Air at up to 0.6 MPa drives this piston 5.7 mm up and down in a 32 mm bore, 60 times a minute. Heights are from the lower end of the 9.94 mm stem on which it is clamped by an M5 bolt from below; the stem also guides it. At the top of the stroke the cylinder's ceiling is 6.6 mm above that end, and a fixed boss 17 mm across hangs from it down to 1.6 mm. A 24 × 32 × 3 mm seal goes round the piston and a 5 × 1 mm O-ring round the bolt. Below, a flange 1.7 mm under the stem's end holds a ring magnet, 31 × 24 × 2.5 mm, which the bolt must not squeeze. Inside the magnet a collar stands on the flange, 21 mm across its bore and 2.6 mm high, and centres on the piston. We need 2,000 a year.

The piston carries 483 N and moves quickly, so it is light: 6061-T6, turned and anodised. Rim, seal groove, cup and stem seat are cut in one chucking, which keeps them concentric.

Because the stem guides it, the rim is only 31.76 mm across and just the seal touches the bore. The seal groove is 24 mm at its floor and 3.3 mm wide in a 5.2 mm rim.

An 18 mm cup goes over the fixed boss and stops 0.2 mm short of it. The stop is a raised ring around the cup instead, 22 mm across and 0.4 mm high. The stem sits in a recess 1.4 mm deep, above the O-ring's groove.

Below, a 20.9 mm spigot stands 2.7 mm proud. The bolt clamps through it, and the 2.5 mm magnet keeps 0.2 mm of room.

The part in FreeCAD (millimetres):

```python
"""Piston. Origin: the middle of the face over the magnet, 1 mm above the stem's end.

GUIDE_Z and the other _Z heights are from the cylinder's foot, 10.7 mm below the stem's end when the piston is down.
"""

import FreeCAD as App
import Part
from FreeCAD import Vector

THREADS = {2: (0.4, 1.6, 2.4), 4: (0.7, 3.3, 4.5), 5: (0.8, 4.2, 5.5)}
EDGE = 0.3  # edge break and lead-in
BORE = 32
GUIDE_D, GUIDE_Z = 17, 18  # the fixed boss hangs from the ceiling down to this height, and guides the stem over 8
RECESS_DEPTH = 2
RING_T = 1.5
ROD_D = 10
STROKE = 5.7
PISTON_GROOVE = (24, 3.3)
BOLT_GROOVE = (7.5, 0.8)
CAP_T = 4.1
CAP_BOSS_H = 0.4
CAP_Z = RECESS_DEPTH + RING_T
MAGNET_T = 2.5
MAGNET_ROOM = 0.2
HOLDER_FLANGE = 1
HOLDER_PLAY = 0.1
SPIGOT_D, SPIGOT_H = 21, MAGNET_T + MAGNET_ROOM
PISTON_PLAY, PISTON_T = 0.24, 5.2  # the stem carries the piston, and only its seal touches the bore
PISTON_BOSS_D, PISTON_BOSS_H = 22, 0.4  # stop at the top of the stroke
CUP_D, CUP_ROOM, STEM_SEAT_DEPTH = GUIDE_D + 1, 0.2, 1.4  # the piston's cup goes over the guide boss
HOLDER_Z = CAP_Z + CAP_T + CAP_BOSS_H
MAGNET_Z = HOLDER_Z + HOLDER_FLANGE
PISTON_Z = MAGNET_Z + SPIGOT_H
CUP_Z = GUIDE_Z - STROKE - CUP_ROOM
STEM_Z = CUP_Z - STEM_SEAT_DEPTH


def turned(points):
    """A solid of revolution about Z through (radius, z) points."""
    corners = [Vector(x, 0, z) for x, z in points]
    profile = Part.Face(Part.makePolygon(corners + corners[:1]))
    return Part.makeSolid(profile.revolve(Vector(0, 0, 0), Vector(0, 0, 1), 360))


r, root_r, land = (BORE - PISTON_PLAY) / 2, PISTON_GROOVE[0] / 2, (PISTON_T - PISTON_GROOVE[1]) / 2
spigot_r, hole_r = (SPIGOT_D - HOLDER_PLAY) / 2, THREADS[5][2] / 2
top, floor, seat = PISTON_T + PISTON_BOSS_H, CUP_Z - PISTON_Z, STEM_Z - PISTON_Z
piston = turned([
    (hole_r, -SPIGOT_H), (spigot_r - EDGE, -SPIGOT_H), (spigot_r, EDGE - SPIGOT_H), (spigot_r, 0),
    (r - EDGE, 0), (r, EDGE), (r, land), (root_r, land), (root_r, PISTON_T - land), (r, PISTON_T - land), (r, PISTON_T - EDGE), (r - EDGE, PISTON_T),
    (PISTON_BOSS_D / 2 + PISTON_BOSS_H, PISTON_T), (PISTON_BOSS_D / 2, top), (CUP_D / 2 + EDGE, top), (CUP_D / 2, top - EDGE), (CUP_D / 2, floor),
    (ROD_D / 2 + EDGE, floor), (ROD_D / 2, floor - EDGE), (ROD_D / 2, seat),
    (BOLT_GROOVE[0] / 2, seat), (BOLT_GROOVE[0] / 2, seat - BOLT_GROOVE[1]), (hole_r, seat - BOLT_GROOVE[1]),
])

result = piston
Part.show(result)
```
